This piece joins a drone's motor to its arm and cools the speed controller. Where motor and arm axes cross is zero, x outward, z up, in mm. The motor's face, 69 across, lies at z = 21: pilot 20 x 4, M3 screws from below on a 30 circle at 45°, leads through a 10 hole at x = 26, and a turning shaft end, 10.4 across, down to z = 13.9. The 25 tube ends at x = -50; a half clamp below it, x = -92 to -50, has M2.5 threads at x = -85 and -58, y = ±14.8. The board, 61 x 28 about x = -11, has its back at z = 11, low parts there from x = -40 to -17, and M2.5 screws at (-21, ±11) and (16.5, ±10.5). A cover below needs M2.5 at (-46, ±11.5) and (24.5, ±12.5). Thrust 60 N, torque 1.7 N m, light rain; 400 yearly.

Heat and stiffness both ask for solid metal between board and motor, so I mill the pod from 6061. The board's bay ends at z = 11.5, which leaves up to 9.5 mm of aluminium behind the transistors, in the rotor's wash. Two reliefs, 2.5 mm deep, clear the low parts.

The bay is 30 mm wide in a 35 mm body. The pocket for the shaft end stops at z = 13.2 and leaves a 1.7 mm floor, so water has no straight way from the bay up into the bearings. The motor's screw heads sink in from below and keep 6 mm of metal under them.

Toward the arm the pod becomes the upper half of a 36 mm sleeve. It stops 0.3 mm above the axis, so the screws can squeeze the tube. Thrust pulls on the pair at x = -58 with 60 × 92/34 = 160 N. Every pocket opens up, down or toward the arm, where a cutter can reach it.

The model, in CadQuery:

```python
"""Pod."""

import math
import cadquery as cq

TUBE_D = 25
CLEAR = {2: 2.4, 2.5: 2.9, 3: 3.4, 4: 4.5}
TAP_DRILL = {2: 1.6, 2.5: 2.05, 3: 2.5, 4: 3.3}
RUN_OUT, LEAD_IN = 2, 0.4  # drilled beyond a blind thread; chamfer at the mouth of a seat
POD_MOUTH, POD_TUBE_END, SLEEVE_D, POD_W, SPLIT = -92, -50, 36, 35, 0.3
SEAT_Z, SEAT_D, SEAT_T, NECK_BLEND, FLARE_Z = 21, 69, 5, 25, 2
TRUMPET_X, TRUMPET_R, TRUMPET_ANGLE, TRUMPET_END = -52, 30, 60, 42
GROOVES, GROOVE_R, GROOVE_DEPTH = (-75, -67), 2, 1
CLAMP_SCREWS, CLAMP_SEAT = [(x, y) for x in (-85, -58) for y in (-14.8, 14.8)], 6
POD_FRONT, BAY_X, BAY_W, CEILING, WAY_W = 20, -42, 30, 11.5, 14
SHAFT_ROOM = 14
SHAFT_FLOOR = 13.2
PILOT_DEPTH = 4.1
LEAD_R = 26
LEAD_D = 10
COVER_REAR_SCREWS, COVER_NOSE_SCREWS = [(-46, -11.5), (-46, 11.5)], [(24.5, -12.5), (24.5, 12.5)]
ESC_SCREWS = [(-21, -11), (-21, 11), (16.5, -10.5), (16.5, 10.5)]
RELIEFS, RELIEF_DEPTH = [(-32.5, 15, 24), (-24, 14, 14)], 2.5  # over the board's small parts: place, length, width
SPIGOT = (20, 4)
MOTOR_PCD = 30


def polar(radius, angle):
    return radius * math.cos(math.radians(angle)), radius * math.sin(math.radians(angle))


def level(z):
    return cq.Workplane("XY", origin=(0, 0, z))


MOTOR_SCREWS, MOTOR_SCREW_SEAT = [polar(MOTOR_PCD / 2, a) for a in (45, 135, 225, 315)], 15
POD_TAP, FLARE_TOP = 6, SEAT_Z - SEAT_T
FLARE = [(POD_W / 2, FLARE_Z), (POD_W / 2 + 6.5, FLARE_Z + 9), (SEAT_D / 2 + 0.5, FLARE_TOP)]  # three points of the hollow under the motor


def pod_plan():
    r, w = SEAT_D / 2, POD_W / 2
    # Centre of the neck's blend, and where it meets the round seat
    cy = w + NECK_BLEND
    cx = -math.sqrt((r + NECK_BLEND) ** 2 - cy**2)
    x, y = cx * r / (r + NECK_BLEND), cy * r / (r + NECK_BLEND)
    return (
        cq.Workplane("XY")
        .moveTo(POD_MOUTH, w)
        .lineTo(cx, w)
        .tangentArcPoint((x, y), relative=False)
        .threePointArc((r, 0), (x, -y))
        .tangentArcPoint((cx, -w), relative=False)
        .lineTo(POD_MOUTH, -w)
        .close()
    )


def trumpet_face():
    """The neck's profile about the arm's axis: sleeve, hollow, then a cone."""
    r, (dy, dx) = SLEEVE_D / 2, polar(TRUMPET_R, TRUMPET_ANGLE)
    bend = (TRUMPET_X + dx, r + TRUMPET_R - dy)
    end = (bend[0] + (TRUMPET_END - bend[1]) / math.tan(math.radians(TRUMPET_ANGLE)), TRUMPET_END)
    return (
        cq.Workplane("XY")
        .moveTo(POD_MOUTH, r)
        .lineTo(TRUMPET_X, r)
        .tangentArcPoint(bend, relative=False)
        .lineTo(*end)
        .lineTo(SEAT_D, TRUMPET_END)
        .lineTo(SEAT_D, 0)
        .lineTo(POD_MOUTH, 0)
        .close()
    )


def flared_section(bottom, top, x):
    """Across the pod: upright sides that flare out under the motor."""
    return (
        cq.Workplane("YZ", origin=(x, 0, 0))
        .moveTo(0, bottom)
        .lineTo(POD_W / 2, bottom)
        .lineTo(*FLARE[0])
        .threePointArc(FLARE[1], FLARE[2])
        .lineTo(FLARE[2][0], top)
        .lineTo(0, top)
        .mirrorY()
    )


def rounded_block(x, z, length, width, height, radius):
    return level(z).center(x, 0).rect(length, width).extrude(height).edges("|Z").fillet(radius)


def pod_bay():
    """Room for the speed controller, and the wires' way to it."""
    length = SEAT_D - BAY_X
    bay = rounded_block(BAY_X + length / 2, 0, length, BAY_W, CEILING, 3.5)
    return bay.union(rounded_block(BAY_X, 0, WAY_W * 2, WAY_W, CEILING, 3.5))


pod = (
    flared_section(SPLIT, SEAT_Z, POD_MOUTH)
    .extrude(SEAT_D - POD_MOUTH)
    .intersect(pod_plan().extrude(SEAT_Z + 1))
    .intersect(trumpet_face().revolve(360, (0, 0, 0), (1, 0, 0)))
)
for x in GROOVES:
    pod = pod.cut(
        cq.Workplane(
            obj=cq.Solid.makeTorus(
                SLEEVE_D / 2 + GROOVE_R - GROOVE_DEPTH, GROOVE_R, cq.Vector(x, 0, 0), cq.Vector(1, 0, 0)
            )
        )
    )

# seat for a 25 tube
pod = pod.cut(cq.Workplane("YZ", origin=(POD_TUBE_END, 0, 0)).circle(TUBE_D / 2).extrude(POD_MOUTH))

# Room for the cover's nose; bay and wire way
pod = pod.cut(level(FLARE_TOP).center(POD_FRONT + SEAT_D / 2, 0).rect(SEAT_D, 2 * SEAT_D).extrude(-SEAT_Z))
pod = pod.cut(pod_bay())
for x, length, width in RELIEFS:
    pod = pod.cut(rounded_block(x, CEILING, length, width, RELIEF_DEPTH, 2.5))

# Motor face: pilot 20, 4 x M3 on a 30 circle
lead_in = cq.Solid.makeCone(
    SPIGOT[0] / 2, SPIGOT[0] / 2 + LEAD_IN, LEAD_IN, cq.Vector(0, 0, SEAT_Z - LEAD_IN), cq.Vector(0, 0, 1)
)
pod = (
    pod.cut(level(SEAT_Z).circle(SPIGOT[0] / 2).extrude(-PILOT_DEPTH))
    .cut(cq.Workplane(obj=lead_in))
    .cut(level(SEAT_Z).circle(SHAFT_ROOM / 2).extrude(SHAFT_FLOOR - SEAT_Z))
    .cut(level(SEAT_Z).center(LEAD_R, 0).circle(LEAD_D / 2).extrude(-SEAT_T))
    .cut(level(0).pushPoints(MOTOR_SCREWS).circle(CLEAR[3] / 2).extrude(SEAT_Z))
    .cut(level(0).pushPoints(MOTOR_SCREWS).circle(3).extrude(MOTOR_SCREW_SEAT))
    .cut(level(0).pushPoints(CLAMP_SCREWS).circle(CLEAR[2.5] / 2).extrude(SEAT_Z))
    .cut(level(CLAMP_SEAT).pushPoints(CLAMP_SCREWS).circle(2.5).extrude(SEAT_Z))
)

# Threads M2.5 for the cover and the speed controller
for z, screws in ((SPLIT, COVER_REAR_SCREWS), (CEILING, ESC_SCREWS)):
    pod = pod.cut(level(z).pushPoints(screws).circle(1.25).extrude(POD_TAP))
    pod = pod.cut(level(z).pushPoints(screws).circle(TAP_DRILL[2.5] / 2).extrude(POD_TAP + RUN_OUT))
pod = pod.cut(level(0).pushPoints(COVER_NOSE_SCREWS).circle(1.25).extrude(SEAT_Z))

result = pod
```
